- Two waste drawers slide on the steel floor of a wax station. A guide on each side steers them: four per station, 8,000 a year.
- Datum: the floor, below the middle of a shut drawer.
- The drawer's pan is 144 mm wide, 160 mm long and 24.8 mm high. The floor ends 83 mm ahead of the datum.
- M4 screws come up through the floor 84.5 mm to each side, 39 mm ahead and 39 mm behind.
- On one side of each drawer, 8 mm hexagon posts stand 84 mm out, 59 mm behind and 17 mm ahead.
- A full drawer weighs about 6 N. It is pulled right out by hand, must not tip during the first 140 mm, and has to find its way back in without aiming.
- Molten wax may drip here.

A drawer's centre passes the floor's edge after 83 mm, and from there it would tip. The guide therefore needs a lip as well as a side wall. It is laser-cut and bent from 1.9 mm galvanised steel.

- **Wall:** it stands 0.5 mm from the pan.
- **Lip:** 10 mm wide and 1.2 mm above the pan's rim. It is 128 mm long, so it holds the pan's rear down for 144 mm of travel. At 140 mm the two lips share about 6 x 57 / 23 = 15 N.
- **Flares:** each end turns outward by 35 degrees over 14 mm, which widens the mouth by 9.8 mm a side. With both ends alike, the same piece turned round fits the other side of the drawer.
- **Feet:** two, each 22 mm wide, with a clinch nut for the screw from below. One continuous foot would hit the post 17 mm ahead of the middle.

The part in build123d (millimetres):

```python
"""Drawer guide. The origin is on the floor, in the wall's face toward the pan, 72.5 mm to the side of the datum; x points away from the drawer and y along it."""

from math import radians, tan
from build123d import *

CUT = Mode.SUBTRACT
UP = (0, 0, 1)
FRAME_T = 1.9
CLINCH = {3: (4.2, 6.3, 1.5), 4: (5.4, 7.9, 2)}  # self-clinching nuts by thread: shank, body, height
GUIDE_Y = 66
GUIDE_H = 26
GUIDE_BOLTS = [(12, -39), (12, 39)]
FLARE, FLARE_ANGLE = 14, 35  # leads a drawer in


def outline(corners):
    """A closed outline; a third number rounds that corner."""
    with BuildSketch() as sketch:
        Polygon(*[c[:2] for c in corners], align=None)
        for x, y, *r in corners:
            if r:
                fillet(sketch.vertices().sort_by_distance((x, y, 0))[0], r[0])
    return sketch.sketch


def pad(axis, corners, start, end, mode=Mode.ADD):
    """An outline on the other two axes, extruded along this one."""
    plane, way = {"x": (Plane.YZ, 1), "y": (Plane.XZ, -1), "z": (Plane.XY, 1)}[axis]
    extrude(plane.offset(way * start) * outline(corners), end - start, dir=plane.z_dir * way, mode=mode)


def holes(points, d, depth, way=UP):
    add([Solid.make_cylinder(d / 2, depth, Plane(p, z_dir=way)) for p in points], mode=CUT)


def folded(axis, line, t, start, end):
    """A sheet to the left of a line; the inside radius of its bends is t."""
    line = [Vector(p) for p in line]
    left = [(b - a).normalized().rotate(Axis.Z, 90) for a, b in zip(line, line[1:])]
    near, far = [], []
    for p, a, b in zip(line, [None, *left], [*left, None]):
        q = p + ((a + b) / (1 + a.dot(b)) if a and b else a or b) * t
        radii = ([2 * t], [t])[:: 1 if a.cross(b).Z > 0 else -1] if a and b else ([], [])
        near.append((p.X, p.Y, *radii[0]))
        far.append((q.X, q.Y, *radii[1]))
    pad(axis, near + far[::-1], start, end)


def nut_holes(seats, t=FRAME_T):
    for d, point, way in seats:
        holes([point], CLINCH[d][0], t, -Vector(way))


GUIDE_NUTS = [(4, (x, y, FRAME_T), UP) for x, y in GUIDE_BOLTS]

with BuildPart() as part:
    folded("y", [(-10, GUIDE_H), (0, GUIDE_H), (0, 4.5)], FRAME_T, 2 - GUIDE_Y, GUIDE_Y - 2)
    out = FLARE * tan(radians(FLARE_ANGLE))
    folded("z", [(out, GUIDE_Y + FLARE), (0, GUIDE_Y), (0, -GUIDE_Y), (out, -GUIDE_Y - FLARE)], FRAME_T, 4.5, GUIDE_H - 5)
    for x, y in GUIDE_BOLTS:
        folded("y", [(0, 9), (0, 0), (19, 0)], FRAME_T, y - 11, y + 11)
    nut_holes(GUIDE_NUTS)

result = part.part
```
